An unmanned aeroplane carries its payload under a flat floor in its body, and part of its fuel tank stands on top of the same floor. Design that floor.

- It spans between two upright plywood frames, 6 mm thick in front and 9 mm behind, whose facing sides are 367 mm apart. Both may be cut to suit.
- The payload hangs from six M6 screws, put in from below. They stand 100 mm to each side of the middle, in rows 58.5, 183.5 and 308.5 mm behind the front frame.
- The tank's flat underside, 362 mm long and 460 mm wide, rests on top, so nothing may stand proud there.
- Worst case, a hard landing at 4.6 g: 30 kg of payload pull down with 1.35 kN, and 22 kg of fuel press with 1.0 kN.
- Dry interior, with some fuel vapour.
- Six a year.

The floor is a short, wide beam between two frames. With the payload on three rows and the fuel spread over the top, the bending moment at the middle is about 114 N m.

I cut it by laser from 9 mm birch plywood, 360 mm wide. At the middle row two holes leave 340 mm, so the stress is 114,000 / (340 × 9² / 6) = 25 MPa. A 6 mm board would see 56 MPa, which leaves too little in hand for plywood.

Two tenons at each end, 40 mm wide and 75 mm off the middle, run right through the frames. They carry the load by bearing, so the glue only has to keep them in place. Each takes about 0.6 kN, or 1.7 MPa in shear.

The six holes are 10.1 mm, for bonded M6 inserts of 10 mm that are as long as the board is thick. They end flush, and the tank lies flat. If they were open at the top, a screw that reaches more than 9 mm into the board would press into the fuel tank and could hole it. So I have them turned from stainless steel with a closed top, 2 mm thick, over a threaded hole 7 mm deep, and bonded in with the closed end up. A screw that is too long stops there, but leaves the payload loose, so I ask the payload's designer for screws that reach 5 to 6 mm into the board. That is plenty for the 0.23 kN or so on each. The model shows only the holes, without inserts or screws. The birch is bare, and still needs varnish to keep vapour out.

The model, in FreeCAD:

```python
"""Payload tray. x = 0 is its middle, and y runs aft: the front frame's rear face lies at y = -467. z points up from the middle of the board's thickness."""

import FreeCAD as App
import Part
from FreeCAD import Vector

BOND = 0.1  # room for glue, added to the diameter of the inserts' holes
FRAME_T, STOUT_T = 6, 9  # plywood and plate
SPAR_Y = -70
CARRY_W = 42
HATCHES = {"payload": (-455, -112, 150, 45)}
FRAMES = {"tank": (-470, FRAME_T), "front spar": (SPAR_Y - CARRY_W / 2 - STOUT_T / 2, STOUT_T)}
TRAYS = {"payload": ("tank", "front spar", 525.5, STOUT_T, 180, 75)}
TENON = 40
PAYLOAD_Y = sum(HATCHES["payload"][:2]) / 2
INSERT_D = 10  # the inserts are closed at the top, under the fuel tank
PAYLOAD_MOUNTS = [(x, PAYLOAD_Y + y) for x in (-100, 100) for y in (-125, 0, 125)]  # M6


def holes(places, diameter):
    return [Part.makeCylinder(diameter / 2, thickness + 2, Vector(x, y, -thickness / 2 - 1)) for x, y in places]


def patch(x0, x1, y0, y1):
    return Part.makeBox(x1 - x0, y1 - y0, thickness, Vector(x0, y0, -thickness / 2))


name = "payload"

front, rear, _, thickness, half, tenon = TRAYS[name]
(y0, t0), (y1, t1) = FRAMES[front], FRAMES[rear]

board = patch(-half, half, y0 + t0 / 2, y1 - t1 / 2)
tenons = [patch(x - TENON / 2, x + TENON / 2, y0 - t0 / 2, y1 + t1 / 2) for x in (tenon, -tenon)]
part = board.multiFuse(tenons).removeSplitter()
part = part.cut(holes(PAYLOAD_MOUNTS, INSERT_D + BOND))

result = part
Part.show(result)
```
